This is the shelf of a pull-out 1 U rack kit. It hangs on upright hooks on two rails and must come off without tools.

- Rail faces are 423 mm apart.
- Hooks, measured from the shelf's front face in service: centres at 29 and 324 mm, each 13 mm wide and 1.5 mm thick. Their flat seats lie 1.2 to 2.7 mm from the rail face, and their uprights start at 4 mm, end at 5.5 mm and rise 6.3 mm.
- A further pair of hooks limits the depth to 415 mm.
- Height: at most 25 mm above the seats and 18 mm below.
- Load: 500 N spread over the deck, or all on the rear edge. An upward pull at the front must not unhook it.
- At least 5% of the deck open for air.
- A connection for an M6 earth lead.
- 10,000 a year, without a dedicated press tool.

The tray must carry 500 N, drop onto four hooks and then stay there. I make it from 1.9 mm DC01, turret punched, folded and powder coated. At 422 mm wide it has 0.5 mm a side for coat and fold scatter.

The folds are 30 mm high, and the front and rear ones return by 10 mm. The corners stay open, so the sheet beside them carries the end folds.

Notches of 14 × 6 mm take the 13 mm hooks. The front ones run on 5 mm rearward as an undercut 2.4 mm high, which clears the 1.5 mm hook. Drawn forward, the tray has a lip under each front hook. With 500 N on the rear edge these lips share 500 × 70 / 297 = 118 N. The rear notches stop the tray sliding back.

The notches are repeated along the top bends, so the tray also hangs upside down as a trough. Sixty slots of 5.5 × 32 mm open 6% of the deck. A masked 6.6 mm hole in the rear fold takes the earth lead.

The model, in FreeCAD:

```python
"""Tray, deck up. The origin is the middle of the deck's top; the front face is at y = -200 and the hooks' seats are at z = -24."""

import math

import FreeCAD as App
import Part
from FreeCAD import Vector

TRAY_W, TRAY_D, TRAY_H = 422, 400, 30
TRAY_T = 1.9  # 14 gauge, as the open corners carry the end folds
TRAY_R = 1.52
TRAY_LIP = 10  # returns of the front and rear folds
TRAY_RELIEF = 2  # the radius in each open corner
VENT_L, VENT_W, VENT_ANGLE, VENT_PITCH, VENT_COUNT = 32, 5.5, -45, 50, 8
NOTCHES = (24, 224, 324)
NOTCH_L, NOTCH_DEEP = 14, 6
UNDERCUT, UNDERCUT_H = 5, 2.4  # of the front notches: its lip passes under the hook and holds the tray down
EARTH_HOLE, EARTH_X = 6.6, 180  # in the rear fold, left bare for the cabinet's M6 earth lead
TRAY_BEND = TRAY_R + TRAY_T
FLAT_W, FLAT_D = (size - 2 * TRAY_BEND for size in (TRAY_W, TRAY_D))
DECK_W, DECK_D = (size - 2 * (TRAY_BEND + TRAY_RELIEF) for size in (TRAY_W, TRAY_D))
BOTH = (1, -1)


def vents():
    """Middles of the slots: a square grid without its corners."""
    line = [(n - (VENT_COUNT - 1) / 2) * VENT_PITCH for n in range(VENT_COUNT)]
    return [(x, y) for y in line for x in line if min(abs(x), abs(y)) < line[-1]]


def bend(centre, radius, corner):
    """Quarter circle about centre, bulging towards the corner."""
    return Part.Arc(
        centre + Vector(0, 0, corner.z) * radius,
        centre + corner * (radius / math.sqrt(2)),
        centre + Vector(corner.x, corner.y, 0) * radius,
    ).toShape()


def block(length, width, height, middle):
    """Box about its middle."""
    return Part.makeBox(length, width, height, middle - Vector(length, width, height) * 0.5)


# The flat deck, with a round relief in each open corner
reliefs = [
    Part.makeCylinder(TRAY_RELIEF, TRAY_T, Vector(i * FLAT_W / 2, j * FLAT_D / 2, -TRAY_T))
    for i in BOTH
    for j in BOTH
]
deck = Part.makeBox(FLAT_W, FLAT_D, TRAY_T, Vector(-FLAT_W / 2, -FLAT_D / 2, -TRAY_T)).cut(reliefs)

# Side folds: one bend down
y = -DECK_D / 2
centre = Vector(FLAT_W / 2, y, -TRAY_BEND)
wall = Part.makePolygon([
    Vector(TRAY_W / 2, y, -TRAY_BEND),
    Vector(TRAY_W / 2, y, -TRAY_H),
    Vector(TRAY_W / 2 - TRAY_T, y, -TRAY_H),
    Vector(TRAY_W / 2 - TRAY_T, y, -TRAY_BEND),
])
profile = Part.Wire([
    bend(centre, TRAY_BEND, Vector(1, 0, 1)),
    *wall.Edges,
    bend(centre, TRAY_R, Vector(1, 0, 1)),
    Part.makeLine(Vector(FLAT_W / 2, y, -TRAY_T), Vector(FLAT_W / 2, y, 0)),
])
side_fold = Part.Face(profile).extrude(Vector(0, DECK_D, 0))

# Front and rear folds: down, then back under the deck
x = -DECK_W / 2
upper = Vector(x, FLAT_D / 2, -TRAY_BEND)
lower = Vector(x, FLAT_D / 2, TRAY_BEND - TRAY_H)
lip = Part.makePolygon([
    Vector(x, FLAT_D / 2, -TRAY_H),
    Vector(x, TRAY_D / 2 - TRAY_LIP, -TRAY_H),
    Vector(x, TRAY_D / 2 - TRAY_LIP, TRAY_T - TRAY_H),
    Vector(x, FLAT_D / 2, TRAY_T - TRAY_H),
])
profile = Part.Wire([
    bend(upper, TRAY_BEND, Vector(0, 1, 1)),
    Part.makeLine(Vector(x, TRAY_D / 2, -TRAY_BEND), Vector(x, TRAY_D / 2, TRAY_BEND - TRAY_H)),
    bend(lower, TRAY_BEND, Vector(0, 1, -1)),
    *lip.Edges,
    bend(lower, TRAY_R, Vector(0, 1, -1)),
    Part.makeLine(
        Vector(x, TRAY_D / 2 - TRAY_T, TRAY_BEND - TRAY_H),
        Vector(x, TRAY_D / 2 - TRAY_T, -TRAY_BEND),
    ),
    bend(upper, TRAY_R, Vector(0, 1, 1)),
    Part.makeLine(Vector(x, FLAT_D / 2, -TRAY_T), Vector(x, FLAT_D / 2, 0)),
])
end_fold = Part.Face(profile).extrude(Vector(DECK_W, 0, 0))

tray = deck.multiFuse([
    side_fold,
    side_fold.mirror(Vector(0, 0, 0), Vector(1, 0, 0)),
    end_fold,
    end_fold.mirror(Vector(0, 0, 0), Vector(0, 1, 0)),
]).removeSplitter()

r = VENT_W / 2
end = VENT_L / 2 - r
outline = Part.Wire([
    Part.makeLine(Vector(-end, -r, 0), Vector(end, -r, 0)),
    Part.Arc(Vector(end, -r, 0), Vector(VENT_L / 2, 0, 0), Vector(end, r, 0)).toShape(),
    Part.makeLine(Vector(end, r, 0), Vector(-end, r, 0)),
    Part.Arc(Vector(-end, r, 0), Vector(-VENT_L / 2, 0, 0), Vector(-end, -r, 0)).toShape(),
])
slot = Part.Face(outline).extrude(Vector(0, 0, -TRAY_T))
slot.rotate(Vector(0, 0, 0), Vector(0, 0, 1), VENT_ANGLE)
slots = [slot.translated(Vector(x, y, 0)) for x, y in vents()]
tray = tray.cut(slots)

# The front and rear lower notches drop onto the hooks; the upper ones do when the tray hangs as a trough. The middle notches meet no hook
notches = [
    block(2 * NOTCH_DEEP, NOTCH_L, 2 * NOTCH_DEEP, Vector(side * TRAY_W / 2, y - TRAY_D / 2, z))
    for side in BOTH
    for y in NOTCHES
    for z in (0, -TRAY_H)
]
tray = tray.cut(notches)

# It is hung on the front hooks and drawn forward; the rear notches then drop on and lock it there
levels = (UNDERCUT_H / 2 - NOTCH_DEEP, NOTCH_DEEP - UNDERCUT_H / 2 - TRAY_H)
undercuts = [
    block(
        2 * NOTCH_DEEP,
        2 * UNDERCUT,
        UNDERCUT_H,
        Vector(side * TRAY_W / 2, NOTCHES[0] + (NOTCH_L - TRAY_D) / 2, z),
    )
    for side in BOTH
    for z in levels
]
tray = tray.cut(undercuts)

earth_hole = Part.makeCylinder(
    EARTH_HOLE / 2, TRAY_T, Vector(EARTH_X, TRAY_D / 2, -TRAY_H / 2), Vector(0, -1, 0)
)
tray = tray.cut(earth_hole)

result = tray.removeSplitter()
Part.show(result)
```
